Design the vertical member that carries a two-camera head on a truck, 100 a year. Heights are from the truck's mounting face, widths from the centre line. Two feet stand in front of it, each with two M5 threads 29 mm up, at 84 and 122 mm. A shelf has three M5 threads at 201.5 mm, at 0 and 38 mm each side. A bracket floor has two M5 threads at 304.5 mm, 10 mm each side, and its top plate two M4 threads at 388.25 mm, 30 mm each side. Between floor and top plate, from 314 to 383.5 mm, a spanner must pass from behind to a screw on the centre line. A 25 mm strap may be tied on at 320 mm, 75 mm each side. The head puts 51 N m of forward bending into it, outdoors.

All its neighbours screw to one plane, so a flat plate does the whole job: 7.94 mm 6061-T6, laser-cut, then drilled and pocketed on the mill and painted. Steel of the same stiffness would weigh twice as much.

The stem is 95 mm wide. At the shelf's three 5.5 mm holes 78.5 mm remain, and 51 N m gives 62 MPa, about a quarter of yield. Below, the plate spreads to 312 mm to reach the outer foot screws, with an arch 76 mm wide between the feet.

Above the stem two wings rise at 45° and carry 36 x 7 mm strap slots. Pockets 6 mm deep in their backs save weight and leave a rim round edge and slot. A window 78 x 66 mm, from 316 to 382 mm up, lets the spanner through between floor and top plate.

CAD program (FreeCAD, mm):

```python
"""Upright, drawn lying on its back: x from the centre line, y up from the truck's mounting face, z = 0 its back."""

import math
import FreeCAD as App
import Part
from FreeCAD import Vector

PLATE = 7.94  # 5/16 inch plate
CLEAR = {2.5: 2.9, 3: 3.4, 4: 4.5, 5: 5.5, 6: 6.6, 8: 9}
BIG_R = 6.5
PAD_T = 12
FOOT_X = 103
RIB_X = 19
FOOT_SCREW_Z = 17
BASE_W, BASE_Z, SHOULDER_Z, SHOULDER_R, HIP_X = 312, 20, 71, 24, 78
ARCH_W, ARCH_Z, ARCH_R = 76, 63, 18
STEM_W, STEM_LOW, STEM_HIGH, TOP_Z, WING_R = 95, 98, 258, 393, 14
STRAP_X, STRAP_Z, STRAP_L, STRAP_W = 75, 320, 36, 7
WINDOW_Z, WINDOW_W, WINDOW_H = 349, 78, 66  # behind the bracket, where the stem carries no moment; a spanner reaches the aiming screw through it
WING_POCKET_X, WING_RIM, WING_POCKET_DEPTH = 56, 6, 6  # in the wings' backs
SHELF_Z = 209.5
SHELF_SCREWS = (-38, 0, 38)
SHELF_SCREW_Z = -8
TOP_T = 9.5
FLOOR_Z = 304.5
TOP_REAR_X, FLOOR_REAR_X = 30, 10  # screws from behind


def drill(points, d, depth):
    return [Part.makeCylinder(d / 2, depth, Vector(x, y, 0)) for x, y in points]


def outline(*points):
    """A polygon; a third number rounds that corner."""
    corners = []
    for i, p in enumerate(points):
        before, after = points[i - 1], points[(i + 1) % len(points)]
        corner = Vector(p[0], p[1], 0)
        if len(p) < 3:
            corners.append((corner,))
            continue
        r = p[2]
        u = (Vector(before[0], before[1], 0) - corner).normalize()
        v = (Vector(after[0], after[1], 0) - corner).normalize()
        half = u.getAngle(v) / 2
        length = r / math.tan(half)
        middle = (u + v).normalize() * (r / math.sin(half) - r)
        corners.append((corner + u * length, corner + middle, corner + v * length))
    edges = []
    for i, c in enumerate(corners):
        edges.append(Part.LineSegment(corners[i - 1][-1], c[0]).toShape())
        if len(c) == 3:
            edges.append(Part.Arc(*c).toShape())
    return Part.Face(Part.Wire(edges))


def both_sides(*half):
    return outline(*half, *[(-p[0], *p[1:]) for p in reversed(half)])


def slot(x, y, length, width):
    """An upright slot, by its overall length."""
    r, h = width / 2, (length - width) / 2
    a, b = Vector(x + r, y - h, 0), Vector(x + r, y + h, 0)
    c, d = Vector(x - r, y + h, 0), Vector(x - r, y - h, 0)
    return Part.Face(Part.Wire([
        Part.LineSegment(a, b).toShape(),
        Part.Arc(b, Vector(x, y + h + r, 0), c).toShape(),
        Part.LineSegment(c, d).toShape(),
        Part.Arc(d, Vector(x, y - h - r, 0), a).toShape(),
    ]))


def grown(sketch, amount):
    return [face.makeOffset2D(amount) for face in sketch.Faces]


FOOT_SCREWS = [(k * FOOT_X + x, PAD_T + FOOT_SCREW_Z) for k in (-1, 1) for x in (-RIB_X, RIB_X)]
SHELF_HOLES = [(x, SHELF_Z + SHELF_SCREW_Z) for x in SHELF_SCREWS]
FLOOR_HOLES = [(x, FLOOR_Z) for x in (-FLOOR_REAR_X, FLOOR_REAR_X)]
TOP_HOLES = [(x, TOP_Z - TOP_T / 2) for x in (-TOP_REAR_X, TOP_REAR_X)]


def upright_outline():
    wing = STEM_W / 2 + TOP_Z - STEM_HIGH  # the wings rise at 45 degrees
    s = both_sides((ARCH_W / 2, ARCH_Z, ARCH_R), (ARCH_W / 2, BASE_Z, 3), (BASE_W / 2, BASE_Z, 3), (BASE_W / 2, SHOULDER_Z, SHOULDER_R),
                   (HIP_X, SHOULDER_Z, 6), (STEM_W / 2, STEM_LOW, 8), (STEM_W / 2, STEM_HIGH, 8), (wing, TOP_Z, WING_R))
    straps = [slot(x, STRAP_Z, STRAP_L, STRAP_W) for x in (-STRAP_X, STRAP_X)]
    window = both_sides((WINDOW_W / 2, WINDOW_Z - WINDOW_H / 2, 8), (WINDOW_W / 2, WINDOW_Z + WINDOW_H / 2, 8))
    return s.cut(straps + [window]).Faces[0]


def wing_pocket():
    """It leaves a rim along the wing's edges and round its strap slot."""
    inset = WING_RIM + BIG_R
    x, top, low = WING_POCKET_X + BIG_R, TOP_Z - inset, STEM_HIGH - STEM_W / 2 + inset * math.sqrt(2)
    s = outline((x, top), (x, low + x), (top - low, top))
    s = s.cut(slot(STRAP_X, STRAP_Z, STRAP_L + 2 * inset, STRAP_W + 2 * inset))
    return grown(s, BIG_R)


plate = upright_outline().extrude(Vector(0, 0, PLATE))

pockets = [face.extrude(Vector(0, 0, WING_POCKET_DEPTH)) for face in wing_pocket()]
pockets += [pocket.mirror(Vector(0, 0, 0), Vector(1, 0, 0)) for pocket in pockets]

holes = drill(FOOT_SCREWS + SHELF_HOLES + FLOOR_HOLES, CLEAR[5], PLATE)
holes += drill(TOP_HOLES, CLEAR[4], PLATE)

result = plate.cut(pockets + holes)
Part.show(result)
```
